One end of a carried row of blocks is pressed by this jaw, which swings on a lever. Measure from the lever's pivot. The jaw is welded to the front edges of two upright cheeks, 10 mm ahead of the pivot. The cheeks are 33.6 mm across their outsides and run from 12.5 mm below the pivot to about 47 mm above it. The gripping face lies in the plane of those edges, and the tip reaches 100 mm below the pivot. The row pushes forward with 500 N, and with 750 N in overload, 94.5 mm below the pivot. The tip has to enter a 10 mm gap between rows on a dusty, wet site. Yearly need: 4,000.

The jaw is a cantilever below the cheeks, 82 mm long to the load. Flat plate is enough, laser cut from 6 mm S355 and 40 mm wide. Bending is 500 x 82 / 240 = 171 MPa, and 256 MPa in overload. A 5 mm plate would reach 369 MPa and yield, and so would 6 mm plate in S235. At 6 mm it still leaves 4 mm of the gap.

The plate stands 3.2 mm proud of the cheeks on each side, which gives a ledge for the fillet welds. Its top is a 20 mm radius, 46.5 mm above the pivot.

The tip is ground at 45 degrees on the outer side down to a 1 mm land, so it finds its way between blocks while the gripping face stays flat to the end. The other outer edges are rounded to 1.5 mm for the hands and the powder coat.

The part in FreeCAD (millimetres):

```python
"""Moving jaw. Lies on its gripping face. Origin: the middle of the tip."""

import FreeCAD as App
import Part
from FreeCAD import Vector
from math import radians, tan

AXIS_Z = 100  # the lever's pivot above the jaw's tip
JAW_W, EDGE_R = 40, 1.5
JAW_T = 6  # the moving jaw's plate
TIP_LAND, TIP_ANGLE = 1, 45
TIP_H = (JAW_T - TIP_LAND) * tan(radians(TIP_ANGLE))
JAW_TOP = 46.5
JAW_SHOULDER = AXIS_Z + JAW_TOP - JAW_W / 2

p1 = Vector(0, -JAW_W / 2, 0)
p2 = Vector(JAW_SHOULDER, -JAW_W / 2, 0)
p3 = Vector(JAW_SHOULDER + JAW_W / 2, 0, 0)
p4 = Vector(JAW_SHOULDER, JAW_W / 2, 0)
p5 = Vector(0, JAW_W / 2, 0)
outline = Part.Wire([
    Part.LineSegment(p1, p2).toShape(),
    Part.Arc(p2, p3, p4).toShape(),
    Part.LineSegment(p4, p5).toShape(),
    Part.LineSegment(p5, p1).toShape(),
])
jaw = Part.Face(outline).extrude(Vector(0, 0, JAW_T))

# the top edges, except the one at the tip
top_edges = [
    e for e in jaw.Edges
    if all(v.Z > JAW_T - 0.001 for v in e.Vertexes) and e.CenterOfMass.x > 0.001
]
jaw = jaw.makeFillet(EDGE_R, top_edges)

tip = Part.Face(Part.makePolygon([
    Vector(0, -JAW_W, TIP_LAND),
    Vector(TIP_H, -JAW_W, JAW_T),
    Vector(0, -JAW_W, JAW_T),
    Vector(0, -JAW_W, TIP_LAND),
])).extrude(Vector(0, 2 * JAW_W, 0))

result = jaw.cut(tip)
Part.show(result)
```
